The outlet tube of a bottle-top burette runs forward to a tip over the flask. This arm covers and carries it, and gives the tip's cap a place to park. Distances are from the shoulder of the union nut behind it.
- Union nut: a spigot 16.1 mm across and 7 mm long, with a bead 16.7 mm across from 4.4 to 4.8 mm. The nut must turn in the arm, and the arm must not come off.
- Elbow: a tube 8 mm across on the same axis. Its straight end is 6 mm long, and its bend starts at 63 mm.
- A 4 mm tube passes through the whole length.
- Cap: bore 2.9 mm at the mouth, narrowing by 6 %; rim 12.8 mm across. It hangs under the arm and is pulled off downward with 18 N. Pulled off the tip instead, it loads the elbow with as much, 81 mm out.
- Production is 2,000 a year. The arm is steamed at 121 °C and may be splashed with dilute acid or alkali.

The arm joins a 16 mm spigot to an 8 mm elbow 63 mm away, so it is a hollow cone, 20.4 mm across at the root and 12 mm at the end. I mould it in PP for the steam and the splashes. The bore narrows with the outside, which keeps the wall between about 2 and 3 mm, except at the groove, and lets the core draw out toward the root.

The root has a groove for the nut's bead. It is turned after moulding, because the straight core can't form it. The elbow's socket is 7.9 mm across, 0.1 mm tight, and 6 mm deep, with a floor that sets how far the tube goes in.

The cap's peg stands below, 53 mm from the root. Its 6 % cone takes the cap 5 mm deep and holds its rim about 2 mm clear of the arm. Pulling the cap off the tip bends the arm most at the groove: 18 x 76.6 / 406 = 3.4 MPa.

The model, in FreeCAD:

```python
"""Spout arm. Its z runs from the root to the elbow; the peg parks the tip cap."""

import FreeCAD as App
import Part
from FreeCAD import Vector

LIGHT = 0.02
TIGHT = 0.1
SPIGOT_R = 8
SPIGOT_L = 7
BARB_Z = 4
BARB = 0.35
ARM_L, ARM_R, ARM_END_R, PEG_AT, PEG_DROP, PEG_L = 63, 10.2, 6, 53, 9, 5
ELBOW_D = 8
ELBOW_IN = 6
CAP_BORE = 2.9
LUER_TAPER = 0.06


def revolved(profile):
    """A profile of (radius, height) turned about z."""
    points = [Vector(x, 0, z) for x, z in profile]
    face = Part.Face(Part.makePolygon(points + points[:1]))
    return face.revolve(Vector(0, 0, 0), Vector(0, 0, 1), 360)


def cap_r(depth):
    """The radius of the cap's bore at a depth from its mouth; its cone of 6% wedges on the peg."""
    return (CAP_BORE - LUER_TAPER * depth) / 2


ARM_GROOVE = [(SPIGOT_R - 0.04, BARB_Z), (SPIGOT_R + BARB, BARB_Z + 0.4), (SPIGOT_R + BARB, BARB_Z + 1.2), (SPIGOT_R - 0.2, SPIGOT_L + 0.5)]

socket, r = ARM_L - ELBOW_IN, (ELBOW_D - TIGHT) / 2

arm = revolved([(0, 0), (ARM_R, 0), (ARM_R - 0.3, SPIGOT_L), (ARM_END_R, ARM_L), (0, ARM_L)])
rims = [e for e in arm.Edges if isinstance(e.Curve, Part.Circle) and min(abs(e.Curve.Center.z), abs(e.Curve.Center.z - ARM_L)) < 0.01]
arm = arm.makeFillet(0.8, rims)

peg = Part.makeCone(cap_r(-PEG_DROP) + LIGHT / 2, cap_r(PEG_L) + LIGHT / 2, PEG_DROP + PEG_L, Vector(0, 0, PEG_AT), Vector(0, -1, 0))
bore = revolved([(0, 0), (SPIGOT_R + 0.3, 0), (SPIGOT_R, 0.8), *ARM_GROOVE, (r - 0.7, socket - 1), (r - 0.7, socket), (r, socket), (r, ARM_L), (0, ARM_L)])

result = arm.fuse(peg).cut(bore).removeSplitter()
Part.show(result)
```
